This is the frame and upper grip of locking pliers, 20,000 a year, for oily workshops. Measure from the moving jaw's 5 mm pivot rivet, x rearward and y toward the handle's back. Two 4 mm jaws sit in the front. One is fixed by 5 mm rivets at (-17, 12.5) and (16.5, 11), with its back edge up to y = 21.6; the other swings below y = 8. An M10 × 1.5 screw lies on y = 11.5, and its flat end travels from x = 103 to 143. A 4 mm link bears on it with a round end of 6.1 mm radius, which has a 4 × 12 mm cross pin through its centre. The link leaves toward -y, and its end must stay captive but slide. A spring of 0.8 mm wire hooks on near (70, 16) and pulls forward with up to 27 N. The screw thrusts rearward with 2.1 kN, and the fixed jaw brings 80 N m.

Jaws, link and screw all need holding in line, so I make one pressing of 2.5 mm S355 do it. It is blanked and pressed to a round-backed channel. The cheeks close to 4.0 mm, tight on the fixed jaw, and are coined to 4.1 mm below y = 8, where the other jaw turns.

Behind them the channel widens to 18 mm outside and 13 mm inside, room for the 12 mm cross pin. Its lips are rolled in to leave a 4.7 mm slot: the 4 mm link passes, and the pin catches 3.7 mm behind each lip.

The rear end is curled to a barrel 13.5 mm across and 10.5 mm long, about one thread diameter, then seam welded and tapped. The thrust puts only 2,100 / 64.6 = 33 MPa in its wall. A tab 2.5 mm wide, lanced from the back and bent in at 45°, takes the spring without another part. Nickel plating comes last, over the weld.

The model, in FreeCAD:

```python
"""Fixed handle. The channel with its lips rolled in, to leave a slot for the link, and its end curled to the screw's barrel."""

import FreeCAD as App
import Part
from FreeCAD import Vector
from math import cos, radians, sin, tan

PLATE = 4                                  # jaws and link
FRAME_SHEET = 2.5                          # fixed handle
REACH = 45                                 # forming tools run out to this y
CHEEK = PLATE / 2 + FRAME_SHEET            # outer half width of the fixed handle, which is tight on the fixed jaw
JAW_PLAY, RELIEF_Y = 0.1, 8                # below this y the cheeks are coined wider, for the moving jaw
RIVET_HOLE = 5.2
TIGHT_HOLE = 5.1
JAW_RIVETS = [(-17, 12.5), (16.5, 11)]
AXIS_Y = 11.5
TUBE = 9                                   # outer half width of the grip
ROLL_START, ROLL_END = 75, 95
WALL_Y, LIP_CURL = 8.2, 69                 # the lips begin here, and are rolled in so far
NECK_X, BARREL_X, HANDLE_END = 138, 143, 153.5
THREAD, PITCH = 10, 1.5                    # M10
BARREL = (THREAD - PITCH) / 2 + FRAME_SHEET    # outer radius of the end that is curled shut, welded and tapped
LIP, BARREL_LIP = radians(LIP_CURL) * (TUBE - FRAME_SHEET / 2), radians(90) * (BARREL - FRAME_SHEET / 2)    # unrolled
FIXED_BACK = [(-34, 26), (-4, 25.7), (19, 23.4), (42, 21.1), (60, 20.6), (ROLL_START - 1, AXIS_Y + TUBE)]
FIXED_FLARE, FLARE_LEAD = (21, 44), 0.6    # from the cheeks' width to the grip's; it opens early, to clear the spring's loop
FIXED_TAIL = [(NECK_X, AXIS_Y + TUBE, TUBE), (BARREL_X, AXIS_Y + BARREL, BARREL), (HANDLE_END + 1, AXIS_Y + BARREL, BARREL)]
FIXED_EDGE = [(-31.5, 30, 0), (-29, 9, 40), (-14, -21, 19), (32, -7.5, 90), (67, WALL_Y - LIP, 80), (NECK_X, WALL_Y - LIP, 0),
              (BARREL_X, AXIS_Y - BARREL_LIP, 0), (HANDLE_END, AXIS_Y - BARREL_LIP, 0), (HANDLE_END, 30, 0)]
TAB_X, TAB_WIDTH, TAB_LENGTH, TAB_ANGLE, TAB_R = 63, 2.5, 8, 45, 2    # lanced tab for the spring


def turned(point, angle):
    x, y = point
    a = radians(angle)
    return Vector(x * cos(a) - y * sin(a), x * sin(a) + y * cos(a), 0)


TAB_ROOT = Vector(TAB_X, AXIS_Y + TUBE - FRAME_SHEET - TAB_R, 0)


def line(start, end):
    return Part.LineSegment(start, end).toShape()


def arc(start, middle, end):
    return Part.Arc(start, middle, end).toShape()


def slab(wire, half):
    """The inside of a wire in the XY plane, thickened by half to each side."""
    return Part.Face(wire).translated(Vector(0, 0, -half)).extrude(Vector(0, 0, 2 * half))


def pin(x, y, diameter):
    """A cutter for a hole through both cheeks."""
    return Part.makeCylinder(diameter / 2, 4 * TUBE, Vector(x, y, -2 * TUBE))


def rod(radius, start, end):
    """A cylinder on the screw's axis, from x = start to end."""
    cylinder = Part.makeCylinder(radius, end - start)
    cylinder.Placement = App.Placement(Vector(start, AXIS_Y, 0), App.Rotation(Vector(1, 1, 1), 120))
    return cylinder


def outline(rows):
    """The wire through corners (x, y, radius)."""
    corners = [Vector(x, y, 0) for x, y, _ in rows]
    bends = []
    for i, corner in enumerate(corners):
        radius = rows[i][2]
        if not radius:
            bends.append((corner,))
            continue
        back = (corners[i - 1] - corner).normalize()
        ahead = (corners[(i + 1) % len(corners)] - corner).normalize()
        half = back.getAngle(ahead) / 2
        middle = corner + (back + ahead).normalize() * (radius / sin(half) - radius)
        bends.append((corner + back * (radius / tan(half)), middle, corner + ahead * (radius / tan(half))))
    edges = []
    for i, bend in enumerate(bends):
        edges.append(line(bends[i - 1][-1], bend[0]))
        if len(bend) == 3:
            edges.append(arc(*bend))
    return Part.Wire(edges)


def blend(x, span, start, end, lead=1):
    """Runs smoothly from start to end as x crosses span; sooner if lead is under 1."""
    s = min(max((x - span[0]) / (span[1] - span[0]), 0), 1) ** lead
    return start + (end - start) * s * s * (3 - 2 * s)


def stations(back, flare, narrow, wide, lead=1, steps=22):
    """Rows of x, y of the back and outer half width, evenly along a channel."""
    curve = Part.BSplineCurve()
    curve.interpolate([Vector(x, y, 0) for x, y in back])
    return [(p.x, p.y, blend(p.x, flare, narrow, wide, lead)) for p in curve.discretize(Number=steps + 1)]


FIXED_ROWS = stations(FIXED_BACK, FIXED_FLARE, CHEEK, TUBE, FLARE_LEAD, 35)


def loft(wires):
    """A smooth solid through wires."""
    return Part.makeLoft(wires, True, False, False, 8)


def form(rows, way, inset=0, tail=()):
    """The round-backed body of a channel that opens toward way * y, inset from its outside: smooth through rows, straight through tail."""
    def section(x, back, half):
        r = half - inset
        low, high = sorted((back - way * -inset, way * (REACH - inset)))
        a, b = Vector(x, low + r, r), Vector(x, high - r, r)
        c, d = Vector(x, high - r, -r), Vector(x, low + r, -r)
        return Part.Wire([line(a, b), arc(b, Vector(x, high, 0), c), line(c, d), arc(d, Vector(x, low, 0), a)])

    body = loft([section(*row) for row in rows])
    if tail:
        straight = Part.makeLoft([section(*row) for row in (rows[-1], *tail)], True, True)
        body = body.fuse(straight)
    return body


def spring_tab():
    """The tab that is lanced out of the fixed handle's back and bent inward."""
    def at(radius, angle, run=0):
        return TAB_ROOT + turned((run, radius), -angle)

    outer = TAB_R + FRAME_SHEET
    wire = Part.Wire([
        line(at(TAB_R, 0), at(outer, 0)),
        arc(at(outer, 0), at(outer, TAB_ANGLE / 2), at(outer, TAB_ANGLE)),
        line(at(outer, TAB_ANGLE), at(outer, TAB_ANGLE, TAB_LENGTH)),
        line(at(outer, TAB_ANGLE, TAB_LENGTH), at(TAB_R, TAB_ANGLE, TAB_LENGTH)),
        line(at(TAB_R, TAB_ANGLE, TAB_LENGTH), at(TAB_R, TAB_ANGLE)),
        arc(at(TAB_R, TAB_ANGLE), at(TAB_R, TAB_ANGLE / 2), at(TAB_R, 0)),
    ])
    return slab(wire, TAB_WIDTH / 2)


def tab_window():
    """The opening that the tab leaves, carried down to the tab's end."""
    low = max(spring_tab().Vertexes, key=lambda vertex: vertex.X).Y
    return Part.makeBox(TAB_LENGTH + FRAME_SHEET, TUBE, TAB_WIDTH, Vector(TAB_X, low, -TAB_WIDTH / 2))


def cheek_relief():
    """The room that the moving jaw turns in."""
    width = PLATE + JAW_PLAY
    return Part.makeBox(
        FIXED_FLARE[1] - FIXED_BACK[0][0], REACH, width, Vector(FIXED_BACK[0][0], RELIEF_Y - REACH, -width / 2)
    )


def thread_bore():
    """The tapped hole for the screw."""
    return rod(THREAD / 2, NECK_X, 2 * HANDLE_END - NECK_X)


def make_fixed_channel():
    """The fixed handle as pressed, with its lips and barrel still open."""
    channel = form(FIXED_ROWS, -1, tail=FIXED_TAIL)
    channel = channel.cut(form(FIXED_ROWS, -1, FRAME_SHEET, FIXED_TAIL))
    channel = channel.common(slab(outline(FIXED_EDGE), 2 * TUBE))
    channel = channel.cut(pin(0, 0, RIVET_HOLE))
    for x, y in JAW_RIVETS:
        channel = channel.cut(pin(x, y, TIGHT_HOLE))
    return channel.cut(cheek_relief()).cut(tab_window()).fuse(spring_tab())


def lip_section(x, curl, y=WALL_Y, width=TUBE, length=LIP):
    """One lip, rolled in by curl degrees from y down."""
    root = Vector(y, width - FRAME_SHEET / 2, 0)

    def across(part, side):
        angle = curl * part
        chord = length * part * (sin(radians(angle / 2)) / radians(angle / 2) if angle else 1)
        point = root + turned((-chord, 0), angle / 2) + turned((0, side * FRAME_SHEET / 2), angle)
        return Vector(x, point.x, point.y)

    if curl:
        outside = arc(across(0, 1), across(0.5, 1), across(1, 1))
        inside = arc(across(1, -1), across(0.5, -1), across(0, -1))
    else:
        outside = line(across(0, 1), across(1, 1))
        inside = line(across(1, -1), across(0, -1))
    return Part.Wire([outside, line(across(1, 1), across(1, -1)), inside, line(across(0, -1), across(0, 1))])


rolled = loft(
    [lip_section(x, blend(x, (ROLL_START, ROLL_END), 0, LIP_CURL)) for x in range(ROLL_START, ROLL_END + 1, 4)]
)
neck = loft(
    [lip_section(NECK_X, LIP_CURL), lip_section(BARREL_X, 88, AXIS_Y, BARREL, BARREL_LIP * 88 / 90)]
)
grip = Part.Face(lip_section(ROLL_END, LIP_CURL)).extrude(Vector(NECK_X - ROLL_END, 0, 0))
lip = rolled.fuse(grip).fuse(neck)
lips = lip.fuse(lip.mirror(Vector(0, 0, 0), Vector(0, 0, 1)))

open_edges = slab(
    Part.makePolygon([
        Vector(x, y, 0)
        for x, y in [(ROLL_START, WALL_Y), (ROLL_START, -REACH), (HANDLE_END + 1, -REACH), (HANDLE_END + 1, REACH),
                     (BARREL_X, REACH), (BARREL_X, AXIS_Y), (NECK_X, WALL_Y), (ROLL_START, WALL_Y)]
    ]),
    2 * TUBE,
)
barrel = rod(BARREL, BARREL_X, HANDLE_END)

handle = make_fixed_channel().cut(open_edges).fuse(lips).fuse(barrel).cut(thread_bore())

result = handle.removeSplitter()
Part.show(result)
```
